The part is the fixed housing of a small vertical slide, driven by a 5 mm lead screw. Datum: the screw's axis and the housing's top.

- Motor plate on top: M2 screws at x = ±16.25, 3 in front of and 12 behind the axis; 2.5 mm dowels at x = ±14.5, 1.5 behind.
- Coupling: 10 mm diameter, down to 25 below the top.
- Ball rail: 80 long, centred 66.5 down, base 13 behind the axis, five M2 screws 15 apart. Its carriage is 31 long; with the nut block it is 17.4 wide.
- Slider, screwed to the nut block's front: 39 wide, its back 7.5 in front of the axis. Two grooves in its back, from 8.5 to 12.5 on each side of the axis, reach 10.5 in front and leave room for lips.
- Travel 50 mm, with hard stops. The nut's screws reach 111.5 down.
- Tail bearing 3 x 7 x 3, without preload.
- Mounting wall 17 behind the axis: a 5 mm plate with clearance holes, then M2.5 threads from 22 behind the axis, at x = ±15, 36 and 72 down, screwed from the front.
- Sensors on both sides: M2 screws 4 and 12 down, 6 behind the axis.
- Thrust 29 N; width up to 45. 80 a year.

Rail, motor and tail bearing must line up, so one block of 6061 carries all three. It is milled on six sides and anodised, 37 wide and 129 long.

A window 18 wide leaves 0.3 mm beside the nut block. It ends 115 down, 3.5 below the nut's screws. Its floor, 4 mm thick, takes the rail's screws and two M3 stop screws 86.5 apart: 50 of travel, 31 of carriage and one 5.5 head.

A 12 mm bore at the top clears the coupling. At the bottom, a 7.02 seat opens downward to a shoulder. The tail bearing is bonded there, because a press fit light enough for so thin a ring would often be loose; the screw's journal slides in it.

The mounting screws sit in counterbores of 5.3, sunk 13 deep. These leave only 0.85 mm to the outer side, the thinnest wall in the part. Low lips frame the window, and the bottom corners are rounded to 14.

CAD program (build123d, mm):

```python
"""Z body. Its origin is where the screw's axis meets its top."""

from build123d import *

PITCH = {2: 0.4, 2.5: 0.45, 3: 0.5, 4: 0.7, 5: 0.8, 6: 1.0, 8: 1.25}  # ISO metric coarse
CLEAR = {2: 2.2, 2.5: 2.9, 3: 3.4, 4: 4.5, 5: 5.5, 6: 6.6}
LEAD_IN = 0.3
B683 = (3, 7, 3, 4.3)
SEAT_683 = B683[1] + 0.02
Z_TRAVEL = 50
SLIDER_HOME = -66
NEMA11_L = 45
SEAT_T, EAR_X, EAR_Y = 3, 16.25, (-3, 12)
DOWEL_D = 2.5
DOWEL_DEPTH = 3.5
DOWELS = [(x, 1.5) for x in (-14.5, 14.5)]
BODY_TOP = -NEMA11_L - SEAT_T
BODY_W, BODY_L, BODY_FRONT, BODY_BACK, BODY_R, LIP_W, LIP_FRONT = 37, 129, -7, 17, 14, 24, -10
WINDOW_W, WINDOW_TOP, WINDOW_L, WINDOW_FLOOR, WINDOW_R = 18, -60, 103, 13, 3
BODY_SCREW_X, BODY_SCREW_Z, BODY_SCREW_BORE, BODY_SCREW_SINK = 15, (-84, -120), 5.3, 13
BODY_SPARE_D, BODY_SPARE_Z = 4, -58
GUIDE_PITCH = 15
CARRIAGE_L = 31
BLOCK_TOP = -8
BLOCK_MID = BLOCK_TOP - CARRIAGE_L / 2
GUIDE_Z = SLIDER_HOME + BLOCK_MID - Z_TRAVEL / 2
STOP_X, STOP_Z = -5.5, [GUIDE_Z + k * (Z_TRAVEL + CARRIAGE_L + 5.5) / 2 for k in (1, -1)]  # M3 heads
SLEEVE_D = 10
TAIL_SEAT = 8
TAIL_HOLE = 6.4
SENSOR_Y = 6
SENSOR_HOLES = (-4, -12)
X, Y, Z = Vector(1, 0, 0), Vector(0, 1, 0), Vector(0, 0, 1)
ORIGIN = (0, 0, 0)
UNDER = (Align.CENTER, Align.CENTER, Align.MAX)
CUT = Mode.SUBTRACT
BOTH = (-1, 1)


def at(origin, z=Z, x=None):
    """A place whose z axis points along z."""
    return Location(Plane(origin, x_dir=x or (Y if abs(z.X) > 0.9 else X), z_dir=z))


def block(xs, ys, zs, mode=Mode.ADD):
    with Locations(tuple(sum(span) / 2 for span in (xs, ys, zs))):
        Box(*(abs(b - a) for a, b in (xs, ys, zs)), mode=mode)


def drill(spots, out, d, depth, point=False):
    """Holes in a face that looks along out; point adds the 118 degree tip."""
    with Locations(*[at(spot, out) for spot in spots]):
        Cylinder(d / 2, depth, align=UNDER, mode=CUT)
        if point:
            with Locations((0, 0, -depth)):
                Cone(0, d / 2, 0.3 * d, align=UNDER, mode=CUT)


def tap(spots, out, size, depth, blind=True):
    drill(spots, out, size, depth)
    if blind:
        drill(spots, out, size - PITCH[size], depth + 2 * PITCH[size], point=True)


def sink(spots, out, d):
    """A 90 degree countersink or lead-in, d across at the face."""
    with Locations(*[at(spot, out) for spot in spots]):
        Cone(0, d / 2, d / 2, align=UNDER, mode=CUT)


GUIDE_HOLES = [GUIDE_PITCH * k for k in range(-2, 3)]
EARS = [(k * EAR_X, y) for k in BOTH for y in EAR_Y]

with BuildPart() as body:
    with BuildSketch(Plane.XZ.offset(-BODY_BACK)) as outline:
        Rectangle(BODY_W, BODY_L, align=(Align.CENTER, Align.MAX))
        fillet(outline.vertices().group_by(Axis.Y)[0], BODY_R)
    extrude(amount=BODY_BACK - LIP_FRONT)
    for k in BOTH:
        block((k * LIP_W / 2, k * BODY_W), (LIP_FRONT, BODY_FRONT), (-BODY_L, 0), CUT)
    with BuildSketch(Plane.XZ.offset(-WINDOW_FLOOR)), Locations((0, WINDOW_TOP - BODY_TOP - WINDOW_L / 2)):
        RectangleRounded(WINDOW_W, WINDOW_L, WINDOW_R)
    extrude(amount=WINDOW_FLOOR - LIP_FRONT, mode=CUT)
    floor = BODY_BACK - WINDOW_FLOOR
    tap([(0, BODY_BACK, GUIDE_Z - BODY_TOP + z) for z in GUIDE_HOLES], Y, 2, floor, blind=False)
    tap([(STOP_X, BODY_BACK, z - BODY_TOP) for z in STOP_Z], Y, 3, floor, blind=False)
    bolts = [(k * BODY_SCREW_X, BODY_FRONT, z - BODY_TOP) for k in BOTH for z in BODY_SCREW_Z]
    drill(bolts, -Y, CLEAR[2.5], BODY_BACK - BODY_FRONT)
    drill(bolts, -Y, BODY_SCREW_BORE, BODY_SCREW_SINK)
    drill([(k * BODY_SCREW_X, BODY_FRONT, BODY_SPARE_Z - BODY_TOP) for k in BOTH], -Y, BODY_SPARE_D, BODY_SPARE_D)
    drill([ORIGIN], Z, SLEEVE_D + 2, BODY_TOP - WINDOW_TOP)
    sink([ORIGIN], Z, SLEEVE_D + 2 + 2 * LEAD_IN)
    tap([(x, y, 0) for x, y in EARS], Z, 2, 6)
    drill([(x, y, 0) for x, y in DOWELS], Z, DOWEL_D, DOWEL_DEPTH)
    drill([(x, y, 0) for x, y in DOWELS], Z, DOWEL_D - 0.2, DOWEL_DEPTH + 1, point=True)
    tail = [(0, 0, -BODY_L)]
    drill(tail, -Z, TAIL_HOLE, BODY_L - WINDOW_L + WINDOW_TOP - BODY_TOP)
    drill(tail, -Z, SEAT_683, TAIL_SEAT)  # 683 bearing, bonded with epoxy against the shoulder
    sink(tail, -Z, B683[1] + 2 * LEAD_IN)
    for k in BOTH:
        tap([(k * BODY_W / 2, SENSOR_Y, z) for z in SENSOR_HOLES], X * k, 2, 5)

result = body.part
```
